This ring ties a lathe turret's lock to its housing, and closes the gap behind the tool disc against coolant and chips.

All sizes run from its seat, a flat ring face 250 mm across; angles run clockwise from the working side, seen from the front.
- Behind the seat: a 2 mm fitting ring, 205.5 mm inside, ground at assembly to set the teeth's level; a 204 mm bore for centring, which starts at 3.5 mm; eight M10 threads, which start at 2 mm, on a 226 mm circle from 22.5°; two 10 mm dowels on it at 45° and 225°; a 6 mm coolant hole 112 mm to the working side and 16 mm up. An O-ring, 208 × 2, seals the seat.
- Lock ring: 48 straight teeth, flanks 30° from the axis, tips 2 mm and roots 2.5 mm from a pitch plane 6.5 mm behind the seat. Another ring, 180 mm across, turns inside.
- In front: the disc's back, at 26 mm. A collar on it, 184 to 199 mm across and 5 mm high, turns inside this ring. A 200 × 13 shaft seal sits 7 to 20 mm ahead of the seat; a V-ring grips a 248 mm land next to the disc. A sprung bush, 14 mm across, carries the coolant to the disc and needs 22 mm with its spring.

The lock pushes it off its seat with 26.5 kN, turns it with 1,840 N·m and tilts it with 830 N·m. Yearly need: 200.

One ring does three jobs here: teeth, seal housing and coolant joint. It is turned from 16MnCr5. Only the teeth are carburised; flanks, seat and pilot are ground.

The body is 25 thick, which leaves 1 to the disc. The teeth run from 181 to 203.97, and their outer rim is also the pilot in the 204 bore, so no separate spigot is needed. The shaft seal's bore is 200 and 18 deep from the front. The V-ring's land is 7 long.

The clamp force pulls on the screws, 26.5/8 = 3.3 kN each, and the tilt adds up to 1.8. With 25 kN of preload in each, friction still holds (200 − 26.5) × 0.12 × 0.113 = 2.35 kN·m, against 1.84. Their heads are sunk 10.5, out of the disc's way.

The bush's bore is 21 deep and ends in a floor for its spring; a 6 hole goes on through. A 12 × 1.5 recess in the seat takes the coolant's own O-ring.

The part in CadQuery (millimetres):

```python
"""Fixed ring. Origin: the middle of its front face; z points back, to the seat at 25, x to the working side and y down.
Sizes that end in _Y are places along the turret's axis, from the tool disc's front face."""

import math
import cadquery as cq

FIT = 0.03
ROOT_R, TOOL_R = 0.6, 0.5  # inside corners that are quenched or carry load: shoulders; counterbores
CLEAR = {3: 3.4, 4: 4.5, 5: 5.5, 6: 6.6, 8: 9, 10: 11}
SINK, SUNK = {5: 9.5, 6: 11, 8: 14, 10: 17}, {5: 5.5, 6: 6.5, 8: 8.5, 10: 10.5}  # counterbores: diameter, depth
FACE_DEEP = 1.5
FACE_WIDE = 3
DISC_W = 106
LEAD_IN = 0.8
COOLANT_D, COOLANT_OFF, COOLANT_R = 6, 16, 112
NECK_D = 250
FIXED_Y = 107
FITTING_Y = 132
FITTING_SEAL_D = 212
FACE_TEETH, FLANK, TOOTH_TIP, TOOTH_ROOT = 48, 30, 2, 2.5  # tip and root from the pitch plane
TEETH_MID = 180
TEETH_OD = 204
MESH_Y = 138.5
FIXED_PCD = 226
BUSH_D = 14
BUSH_L = 12
BUSH_SPRING_L = 10
FACE_SEAL = (12, FACE_DEEP)
BUSH_BORE_L = DISC_W + BUSH_L + BUSH_SPRING_L - FIXED_Y
FLANGE_D = 180
MAIN_SEAL, MAIN_SEAL_Y = (FLANGE_D, 200, 13), 112  # its lip faces the coolant
WIPER_D, WIPER_W = 248, 8  # the V-ring that shuts the gap behind the disc


def circle(tool, pcd, count, start=0):
    """Copies of a tool on a bolt circle of a round piece."""
    return cq.Workplane("XY").polarArray(pcd / 2, start, 360, count).eachpoint(lambda place: tool.val().moved(place))


FIXED_BOLTS, FIXED_DOWELS = (FIXED_PCD, 8, 22.5), (FIXED_PCD, 2, 45)
NECK_OUTLET = (COOLANT_R, -COOLANT_OFF, 0)
FIXED_INLET = (COOLANT_R, -COOLANT_OFF, FITTING_Y - FIXED_Y)  # in the fixed ring's seat


def half_face_gap(r, height):
    """Half the gap between coupling teeth at a height over the pitch plane; each flank holds a radius of that plane."""
    return r * math.tan(math.pi / 2 / FACE_TEETH) + height * math.tan(math.radians(FLANK))


def gap_section(r, z):
    """The section of a gap at a radius, from its root on z to 1 mm over the tips."""
    foot, mouth, top = half_face_gap(r, -TOOTH_ROOT), half_face_gap(r, TOOTH_TIP + 1), z + TOOTH_ROOT + TOOTH_TIP + 1
    return [(-foot, z), (foot, z), (mouth, top), (-mouth, top)]


def face_gaps(inner, outer, z):
    """The gaps between straight coupling teeth standing on z."""
    r0, r1 = inner / 2 - 1, outer / 2 + 1
    gap = (
        cq.Workplane("YZ", origin=(r0, 0, 0))
        .polyline(gap_section(r0, z)).close()
        .workplane(offset=r1 - r0)
        .polyline(gap_section(r1, z)).close()
        .loft(ruled=True)
    )
    return circle(gap, 0, FACE_TEETH, 180 / FACE_TEETH)


t, root, seal, wiper = FITTING_Y - FIXED_Y, MESH_Y - TOOTH_ROOT - FIXED_Y, MAIN_SEAL_Y + MAIN_SEAL[2] - FIXED_Y, DISC_W + WIPER_W - FIXED_Y
tip = root + TOOTH_ROOT + TOOTH_TIP
bore_r, wiper_r, neck_r = MAIN_SEAL[1] / 2, WIPER_D / 2, NECK_D / 2
pilot_r, inner_r = (TEETH_OD - FIT) / 2, (TEETH_MID + 1) / 2
bulge = ROOT_R * (1 - math.sqrt(0.5))  # from a shoulder's corner to the middle of its radius, along each side

ring = (
    cq.Workplane("XZ")
    .moveTo(bore_r + 0.8, 0)
    .lineTo(wiper_r - 1, 0)
    .lineTo(wiper_r, 1)
    .lineTo(wiper_r, wiper)
    .lineTo(neck_r, wiper)
    .lineTo(neck_r, t - 0.5)
    .lineTo(neck_r - 0.5, t)
    .lineTo(pilot_r + ROOT_R, t)
    .threePointArc((pilot_r + bulge, t + bulge), (pilot_r, t + ROOT_R))
    .lineTo(pilot_r, tip)  # the rim of the teeth is the pilot
    .lineTo(inner_r, tip)
    .lineTo(inner_r, seal)
    .lineTo(bore_r - ROOT_R, seal)
    .threePointArc((bore_r - bulge, seal - bulge), (bore_r, seal - ROOT_R))
    .lineTo(bore_r, 0.8)
    .close()
    .revolve(360, (0, 0), (0, 1))
)

seal_groove = (
    cq.Workplane("XY", origin=(0, 0, t - FACE_DEEP))
    .circle(FITTING_SEAL_D / 2)
    .circle(FITTING_SEAL_D / 2 - FACE_WIDE)
    .extrude(FACE_DEEP)
)
ring = ring.cut(seal_groove)

counterbore = (
    cq.Workplane("XY")
    .circle(SINK[10] / 2)
    .extrude(SUNK[10])
    .faces(">Z").edges().fillet(TOOL_R)
    .union(cq.Workplane("XY").circle(CLEAR[10] / 2).extrude(t))
)
ring = ring.cut(circle(counterbore, *FIXED_BOLTS))

dowel = cq.Workplane("XY").circle((10 + FIT) / 2).extrude(t)
ring = ring.cut(circle(dowel, *FIXED_DOWELS))

outlet = (
    cq.Workplane("XZ", origin=NECK_OUTLET)
    .polyline([
        (0, 0),
        (BUSH_D / 2 + LEAD_IN, 0),
        (BUSH_D / 2, LEAD_IN),
        (BUSH_D / 2, BUSH_BORE_L),
        (COOLANT_D / 2, BUSH_BORE_L),
        (COOLANT_D / 2, t),
        (0, t),
    ])
    .close()
    .revolve(360, (0, 0), (0, 1))
)
ring = ring.cut(outlet)

inlet = cq.Workplane("XY", origin=FIXED_INLET).circle(FACE_SEAL[0] / 2).extrude(-FACE_SEAL[1])
ring = ring.cut(inlet)

ring = ring.cut(face_gaps(TEETH_MID + 1, TEETH_OD - FIT, root))

result = ring
```
